A holding brake's friction disc must turn with the motor shaft yet slide freely along it. Design the hub between them, for 10,000 motors a year.

Positions count from a 22 mm shoulder on the shaft, on which the hub stands. The seat is 14.99 across, with a 5 x 5 x 12 round-ended key whose top is 9.5 from the axis. A circlip holds the hub from behind. The disc's web is 3.2 thick and lies between 9.5 and 12.7; its opening will be made to suit the hub, and it is pushed on from the rear, unseen. From 13.1 on stands a plate with a 23 mm hole, which the hub must not touch. At the front the hub passes a plate with a 36 mm hole.

It holds 12 N m, mostly at rest, in dry dust at up to about 100 °C.

Torque first: 12 N m is 1,600 N at the seat, about 110 MPa on the straight part of the key, so the hub is steel and not plastic. Teeth, bore and keyway all run straight through, which suits pressing and sintering. Cutting the same teeth would take a broach or hob on every piece.

Twelve flat-sided teeth, 3.6 wide, reach from radius 12 to 14.5. They share the load at about 75 N each and pass the 36 mm hole with 3.5 to spare.

The length is 12.6. That puts full teeth under 2.3 of the web's 3.2 mm and stops 0.5 short of the plate behind. The last 0.8 of the teeth is bevelled, because the disc has to find them blind.

The keyway reaches radius 9.8, so the key clears its roof by 0.3 and the bore alone centres the hub. The bore is reamed to 15.

The model, in FreeCAD:

```python
"""Brake hub."""

import math
import FreeCAD as App
import Part
from FreeCAD import Vector

KEY_W = 5
SPLINES = 12
SPLINE_ROOT_R = 12
SPLINE_TIP_R = 14.5
SPLINE_W = 3.6
SPLINE_LEAD = 0.8
BRAKE_HUB_L = 12.6
HUB_BORE, HUB_KEYWAY_R = 15, 9.8


def half_section(*points):
    """A closed outline of (radius, z), to be revolved about z."""
    corners = [Vector(r, 0, z) for r, z in points]
    return Part.Face(Part.makePolygon(corners + corners[:1]))


def arc(start, end, centre):
    """The shorter arc from start to end about centre."""
    middle = ((start + end) * 0.5 - centre).normalize() * (start - centre).Length
    return Part.Arc(start, centre + middle, end).toShape()


def toothed(root_r, teeth, width, top, edge_r, foot_r):
    """A circle with evenly spaced flat-topped teeth, rounded at their edges and feet."""
    foot_y = width / 2 + foot_r
    foot_x = math.sqrt((root_r + foot_r) ** 2 - foot_y ** 2)
    foot = Vector(foot_x, foot_y, 0)
    # from the root circle up one flank to the flat top, then the centres of the two roundings
    side = [
        foot * (root_r / (root_r + foot_r)),
        Vector(foot_x, width / 2, 0),
        Vector(top - edge_r, width / 2, 0),
        Vector(top, width / 2 - edge_r, 0),
        foot,
        Vector(top - edge_r, width / 2 - edge_r, 0),
    ]

    flanks = []
    for k in range(teeth):
        turn = App.Rotation(Vector(0, 0, 1), 360 * k / teeth)
        flanks.append([[turn.multVec(Vector(p.x, way * p.y, 0)) for p in side] for way in (-1, 1)])

    edges = []
    for (a, b), (following, _) in zip(flanks, flanks[1:] + flanks[:1]):
        edges += [
            arc(a[0], a[1], a[4]),
            Part.LineSegment(a[1], a[2]).toShape(),
            arc(a[2], a[3], a[5]),
            Part.LineSegment(a[3], b[3]).toShape(),
            arc(b[3], b[2], b[5]),
            Part.LineSegment(b[2], b[1]).toShape(),
            arc(b[1], b[0], b[4]),
            arc(b[0], following[0], Vector(0, 0, 0)),
        ]
    return Part.Face(Part.Wire(edges))


def splined_body():
    """The teeth have a lead-in at the rear, from where the friction disc comes."""
    low = BRAKE_HUB_L - SPLINE_LEAD
    outline = toothed(SPLINE_ROOT_R, SPLINES, SPLINE_W, SPLINE_TIP_R, 0.6, 0.5)
    body = outline.extrude(Vector(0, 0, BRAKE_HUB_L))
    lead_in = half_section((SPLINE_TIP_R - 1.6, BRAKE_HUB_L), (SPLINE_TIP_R - 0.2, low),
                           (SPLINE_TIP_R + 1, low), (SPLINE_TIP_R + 1, BRAKE_HUB_L))
    return body.cut(lead_in.revolve(Vector(0, 0, 0), Vector(0, 0, 1), 360))


bore = Part.makeCylinder(HUB_BORE / 2, BRAKE_HUB_L)
keyway = Part.makeBox(HUB_KEYWAY_R, KEY_W, BRAKE_HUB_L, Vector(0, -KEY_W / 2, 0))
hub = splined_body().cut(bore).cut(keyway)

result = hub
Part.show(result)
```
